- Presses on the back of a half-inch roller chain to take up its slack.
- Runs on two sealed 6800 bearings (10 × 19 × 5 mm) on a fixed post.
- Datum: the post's shoulder, with distances along the post. A circlip sits at 12.4 mm, and the bearings need 0.4 mm of end play in all.
- The chain's middle runs at 8.3 mm. It is 10.2 mm wide over its pins.
- A cover sheet stands at 15.5 mm; the post's wide foot ends at −2.5 mm.
- Load up to 570 N with a worn chain, which runs at 1.25 m/s.
- Some grit and water get in, and the chain's oil is sparse.
- Production: 400 a year.

The chain's plates rub on this part with little oil, so I make it of acetal, which runs quietly on steel and does not rust. It is turned from bar, with a bearing seat bored from each end.

A 2 mm rib separates the seats. The bearings and rib add up to 5 + 2 + 5 = 12 mm, which leaves the 0.4 mm of end play before the circlip. The rib also traps the roller between its bearings, so it needs no clips of its own.

The seats are 18.92 mm for a firm press on the 19 mm rings. With a 28 mm outside, 4.5 mm of wall remains.

The chain's pins reach 13.4 mm from the shoulder, beyond the outer bearing. The roller therefore overhangs each bearing by 1.5 mm. At 15 mm long it covers the pins and still clears the cover sheet.

The part in CadQuery (millimetres):

```python
"""Idler roller. A sealed 6800 bearing is pressed in from each end, up to the rib that keeps the roller between them.

z = 0 is the roller's end by the post's foot. It lies at -1.3 mm from the post's shoulder, with the end play shared equally."""

import cadquery as cq

B6800 = (10, 12.9, 19, 5)
IDLER_D = 28
IDLER_W = 15
IDLER_BORE = 17
IDLER_PRESS = 0.08
IDLER_LIP = 1.5

seat, deep = B6800[2] - IDLER_PRESS, IDLER_LIP + B6800[3]
roller = (
    cq.Workplane("XY")
    .circle(IDLER_D / 2)
    .extrude(IDLER_W)
    .faces(">Z").workplane()
    .cboreHole(IDLER_BORE, seat, deep)
    .faces("<Z").workplane()
    .hole(seat, deep)
    .faces("<Z or >Z").edges()
    .chamfer(0.5)
)

result = roller
```
